An FPV camera of 9 g hangs between two of these in a drone's nose, shielded from rotor vibration of up to about 140 Hz, and the pilot tilts it by hand through 35° and expects it to stay there. With the camera's flat side as datum, where an M2 thread 4 mm deep lies on the tilt axis, the inner face of a 3 mm cheek is 16.5 mm further out and has a 14 mm square hole with 4 mm corner radii on the same axis. An M2 x 5 screw with a 3.8 mm head must be reachable from outside the cheek; the yearly need is 1,200.

Softness and grip are both wanted here, so the mount is moulded in silicone rubber of 30 Shore A, with a modulus of about 1.1 MPa.

A square plug fills the cheek's hole and cannot turn, so all tilting happens at the camera's side. It is 14.4 mm wide at the root, 0.4 over the hole, and 14.2 at the end, which leads it in and gives draft. A 19 mm flange rests on the cheek's inner face. The soft wall can't push the plug home, so the mount is pressed into the cheek by its flange before the camera is screwed to it.

From there a 0.8 mm wall, folded into five slopes, leads to an 11 mm face on the camera. The screw squeezes a 2 mm floor by 0.5 mm against the camera, and that friction holds the tilt. It leaves 3.5 mm of screw in the camera's 4 mm thread.

The inside is hollow, 8.2 mm wide at the inward folds and 10.4 mm at the outer end. This lets the screw and its key in and the mould's core out, over which the rubber stretches by about 70%.

A plain, thick wall is far too stiff to shield the camera. Even in a soft TPU with a modulus of 20 MPa, each mount gives about 20 N/mm sideways, so 9 g on two of them swings at √(40,000 N/m / 0.009 kg) / 2π = 335 Hz, and vibration of 140 Hz reaches the camera about a fifth stronger. In silicone rubber such a wall still gives about 9 N/mm lengthwise, which means 225 Hz.

The folded wall bends instead. Each slope is a strip 37 mm round, 4 mm long and 2.8 mm high along the radius. With 1.5 MPa, the modulus of so wide a strip, it gives about 37 mm × 1.5 MPa × (0.8 mm)³ / (4 mm × (2.8 mm)²) = 0.9 N/mm. Five in a row give about 0.2 N/mm lengthwise and 6 × 0.2 N/mm × (5.9 mm / 12.5 mm)² = 0.27 N/mm sideways. Rubber is a little stiffer when shaken, so 0.3 N/mm is reckoned with. The camera then swings at 41 Hz, is shielded from 58 Hz upward and gets about a tenth of the vibration at 140 Hz.

When level, the camera touches the cage's cross bar, which would pass the vibration on. The cheek's designer is therefore asked to set the bar's hole 1 mm higher.

So soft a wall also twists easily: at about 15 N mm a radian for each mount, 35° takes only about 2 × 15 N mm × 0.61 = 18 N mm. The floor, squeezed with about 2 N, slips at about 2 N × 0.5 × 2 mm × 2 faces = 4 N mm, so a camera tilted against tight screws would spring back by some 8°. The pilot must therefore slacken both screws by one and a half turns through the hollow, which stays open, tilt the camera by hand and tighten them again by as much. Its weight, 0.09 N some 5 mm off the axis, is 0.45 N mm, a ninth of what the floors hold, and then turns it by only about 1°.

The model, in CadQuery:

```python
"""Camera mount. z from the camera's side out to the cheek."""

import cadquery as cq

CHEEK_T = 3
M2_CLEAR = 2.2
CAMERA_W = 19
CHEEK_X = 26
MOUNT_L = CHEEK_X - CAMERA_W / 2
MOUNT_PLUG, MOUNT_PLUG_R, MOUNT_SQUEEZE, MOUNT_FLOOR = 14, 4, 0.4, 2
SLOPES, FOLD_IN, FOLD_OUT = 5, 4.5, 9       # of the soft wall, with the radii of its outer face's corners before rounding
WALL_STEP = 1.65                            # between its faces along the radius, which is 0.8 square to a slope
FOLD_HOLLOW, FOLD_BACK = 0.4, 1.2           # corner radii on the two sides of a fold, which keep the wall even


def turned(half_section):
    """A solid of revolution about z from (radius, z) or (radius, z, corner radius)."""
    points = [c[:2] for c in half_section]
    sketch = cq.Sketch().polygon([*points, points[0]])
    for x, z, *r in half_section:
        if r:
            sketch = sketch.reset().vertices(cq.selectors.NearestToPointSelector((x, z, 0))).fillet(r[0])
    return cq.Workplane("XZ").placeSketch(sketch.reset()).revolve(360, (0, 0, 0), (0, 1, 0))


def soft_wall(step, inward_r, outward_r):
    """One face of the folded wall, from the floor to the flange."""
    rise = (MOUNT_L - 2 - MOUNT_FLOOR) / SLOPES
    corners = [(FOLD_IN - step, inward_r), (FOLD_OUT - step, outward_r)]
    return [(corners[k % 2][0], MOUNT_FLOOR + k * rise, corners[k % 2][1]) for k in range(SLOPES + 1)]


def rounded_square(width, radius):
    return cq.Sketch().rect(width, width).vertices().fillet(radius).reset()


end = MOUNT_L + CHEEK_T
body = turned([(0, 0), (5.5, 0), *soft_wall(0, FOLD_HOLLOW, FOLD_BACK), (9.45, MOUNT_L - 2), (9.5, MOUNT_L), (0, MOUNT_L)])
plug_base = rounded_square(MOUNT_PLUG + MOUNT_SQUEEZE, MOUNT_PLUG_R + MOUNT_SQUEEZE / 2)
plug_end = rounded_square(MOUNT_PLUG + MOUNT_SQUEEZE / 2, MOUNT_PLUG_R + MOUNT_SQUEEZE / 4)
plug = (                                    # drafted, which also leads it into the cheek
    cq.Workplane("XY", origin=(0, 0, MOUNT_L))
    .placeSketch(plug_base, plug_end.moved(cq.Location(cq.Vector(0, 0, CHEEK_T))))
    .loft()
)
hollow = turned([(0, 0), (M2_CLEAR / 2, 0), (M2_CLEAR / 2, MOUNT_FLOOR), *soft_wall(WALL_STEP, FOLD_BACK, FOLD_HOLLOW),
                 (4.9, MOUNT_L - 2), (5.2, end), (0, end)])

result = body.union(plug).cut(hollow)
```
